Closing a drone's slide-in battery from below is this plate's job. Heights are from the floor and x from the drone's middle, tail positive. An ABS shell with 0.9 mm walls sits on it for good at height 19.8 mm: 19.3 wide from x = -22.1 back to 33.9, save that the front 3 mm narrow to 16.3 at the nose, then a round tail of radius 14.3 about x = 25.3. The battery slides on a surface at 18.6. There a sprung catch, 9 mm wide, stands 0.9 mm high between x = 29.4 and 32.9, with a ramp toward the tail and a holding face that slopes at 40° to the slide. It takes about 6.5 N to press down by 1 mm; it has to hold the battery in, and give way to a pull of 20 N at most. A cell lies on the plate from x = -15 to 27. A socket, 5.8 wide and 4.7 long, must be held at the nose with its underside at 22.9. It looks out through a notch in the shell's front wall, 6.2 wide and open at the bottom, which should be shut below the socket. Below the tail, a light band of outer radius 14.3 about x = 24.1 ends at 17.2, and the gap above it should be shut. 200,000 a year; moulds open straight.

A permanent joint to an ABS shell points to ABS here too, so that the two can be welded by ultrasound. Fine ridges, 0.3 mm high, run along both long edges and melt in the weld. Two tongues at the front and a cross rib at x = 27.2 locate the shell, and the rib also stops the cell.

The plate is 1.1 mm thick, with its underside at 18.7. A window, 3.7 x 9.6 mm, drops over the catch, whose face then holds 0.8 mm of the plate, or 0.9 when the battery rests on its slide. To press the catch down by 0.9 mm takes 6.5 x 0.9 = 5.9 N. Over a 40° face, with friction of 0.3 to 0.5, that is a pull of 9 to 14 N, and the lifted battery's rubbing overhead adds 3 N at most: 17 N, under the 20 allowed. The front edge is chamfered, 1.2 mm long and 0.5 mm high, so that it rides up the catch's ramp on the way in.

At the nose a T-shaped post rises to height 22.8, shuts the notch and carries the socket with 0.1 mm of play. Under the tail a curved chin, 1.2 mm thick, hangs down to 17.3 and shuts the gap to 0.1 mm. The tail begins 46.7° to each side, seen from the centre of the light band's curve; a chin of 40° to each side would leave 1.7 mm of the gap open at each end, 1.5 mm high. So the chin runs on to the tail's front, at x = 33.9, and its ends are cut off flush there. All these features stand along the mould's opening. Without draft the cross rib, 2.5 mm high, and the chin would drag in the mould, so both have 0.6° a side, like the post.

The model, in CadQuery:

```python
"""Battery floor."""

import math
import cadquery as cq

SKIN = 0.9
DRAFT = 0.6  # on the post, tongues, cross rib and chin
RIB = 1.2  # thickness of the cross rib, tongues, post and chin
PLAY = 0.1  # a side, between mouldings that locate each other
Z_DECK = 18.6  # the surface on which the battery slides
Z_RIM = 17.2  # the light band's top
BODY_R, BODY_END = 14.3, 38.4
BODY_X = BODY_END - BODY_R  # centre of the light band's curve
TAIL_CUT, TAIL_GAP, CAP_PROUD = 33.2, 0.7, 1.2  # the drone's own cover ends here; after a gap the battery's tail follows, and stands proud of it
CELL, CELL_X, SWELL = (42, 16, 7.5), 6, 0.9  # room for the tape, a tenth of swelling, and 0.7 beside each folded seam
PACK_X0, PACK_HALF, PACK_X1 = -22.1, 9.65, TAIL_CUT + TAIL_GAP
NOSE_L, NOSE_CHAMFER, FLOOR_CHAMFER = 3, 1.5, (1.2, 0.5)  # the pack's lead-in: along it, at top and sides, and below
Z_PACK = Z_DECK + PLAY
Z_PACK_SEAM = Z_PACK + 1.1
Z_PACK_ROOM = Z_PACK_SEAM + CELL[2] + SWELL
TONGUE_L, TONGUE_H, DIRECTOR = 3.2, 1.5, 0.3
CATCH_X = 29.4
CATCH_HALF = 4.5
CATCH_L = 3.4
POWER_SOCKET = (4.7, 5.8, 4)
Z_POWER = Z_PACK_ROOM - NOSE_CHAMFER + 2 * PLAY - POWER_SOCKET[2] / 2


def polar(r, degrees):
    return r * math.cos(math.radians(degrees)), r * math.sin(math.radians(degrees))


def sector(r0, r1, a, b, x, z):
    """The outline of a flat piece of a ring about a vertical axis at x."""
    mid = (a + b) / 2
    return (
        cq.Workplane("XY", origin=(x, 0, z))
        .moveTo(*polar(r0, a))
        .lineTo(*polar(r1, a))
        .threePointArc(polar(r1, mid), polar(r1, b))
        .lineTo(*polar(r0, b))
        .threePointArc(polar(r0, mid), polar(r0, a))
        .wire()
        .val()
    )


cell_end, z_socket = CELL_X + CELL[0] / 2 + 0.2, Z_POWER - POWER_SOCKET[2] / 2 - PLAY
shoulder = PACK_X0 + NOSE_L + 0.3
tail_x, tail_r = BODY_X + CAP_PROUD, BODY_R - PLAY
tail_half = math.sqrt(tail_r**2 - (PACK_X1 - tail_x) ** 2)

floor = (
    cq.Workplane("XY", origin=(0, 0, Z_PACK))
    .moveTo(PACK_X0, -PACK_HALF + NOSE_CHAMFER)
    .lineTo(PACK_X0 + NOSE_L, -PACK_HALF)
    .lineTo(PACK_X1, -PACK_HALF)
    .lineTo(PACK_X1, -tail_half)
    .threePointArc((tail_x + tail_r, 0), (PACK_X1, tail_half))
    .lineTo(PACK_X1, PACK_HALF)
    .lineTo(PACK_X0 + NOSE_L, PACK_HALF)
    .lineTo(PACK_X0, PACK_HALF - NOSE_CHAMFER)
    .close()
    .moveTo(CATCH_X + CATCH_L / 2 + 0.1, 0)  # window for the catch
    .rect(CATCH_L + 0.3, 2 * CATCH_HALF + 0.6)
    .extrude(Z_PACK_SEAM - Z_PACK)
)

# rides up the catch's ramp
ramp = (
    cq.Workplane("XZ", origin=(PACK_X0, 0, Z_PACK))
    .polyline([(0, 0), (FLOOR_CHAMFER[0], 0), (0, FLOOR_CHAMFER[1])])
    .close()
    .extrude(PACK_HALF, both=True)
)
floor = floor.cut(ramp)

# a chin over the light band, cut off flush with the tail's front
chin_h = Z_PACK - Z_RIM - 0.1
chin_foot = sector(BODY_R - RIB, BODY_R, -50, 50, BODY_X, Z_RIM + 0.1)
chin_root = chin_foot.offset2D(chin_h * math.tan(math.radians(DRAFT)), "intersection")[0]
chin_root = chin_root.moved(cq.Location((0, 0, chin_h)))
chin = cq.Workplane(obj=cq.Solid.makeLoft([chin_foot, chin_root], True))
tail_front = cq.Plane((PACK_X1, 0, Z_PACK), (0, 1, 0), (1, 0, math.tan(math.radians(DRAFT))))
chin = chin.intersect(cq.Workplane(tail_front).rect(40, 40).extrude(20))
floor = floor.union(chin)

for x, size in ((RIB / 2, (RIB, POWER_SOCKET[1] + 0.15)), (2 * RIB, (3 * RIB, RIB))):  # shuts the notch and carries the socket
    post = (
        cq.Workplane("XY", origin=(PACK_X0 + x, 0, Z_PACK_SEAM))
        .rect(*size)
        .extrude(z_socket - Z_PACK_SEAM, taper=DRAFT)
    )
    floor = floor.union(post)

# stops the cell and locates the case
cross_rib = (
    cq.Workplane("XY", origin=(cell_end + RIB / 2, 0, Z_PACK_SEAM))
    .rect(RIB, 2 * (PACK_HALF - SKIN - 0.1))
    .extrude(2.5, taper=DRAFT)
)
floor = floor.union(cross_rib)

# tongues locate the case's front corners for welding
tongues = (
    cq.Workplane("XY", origin=(shoulder + TONGUE_L / 2, 0, Z_PACK_SEAM))
    .rarray(1, 2 * (PACK_HALF - SKIN - 0.1) - RIB, 1, 2)
    .rect(TONGUE_L, RIB)
    .extrude(TONGUE_H, taper=DRAFT)
)
floor = floor.union(tongues)

# energy directors, as moulded; they melt in the weld
director = (
    cq.Workplane("YZ", origin=(shoulder, PACK_HALF - SKIN / 2, Z_PACK_SEAM))
    .polyline([(-DIRECTOR, 0), (DIRECTOR, 0), (0, DIRECTOR)])
    .close()
    .extrude(PACK_X1 - shoulder)
)
floor = floor.union(director).union(director.mirror("XZ"))

result = floor
```
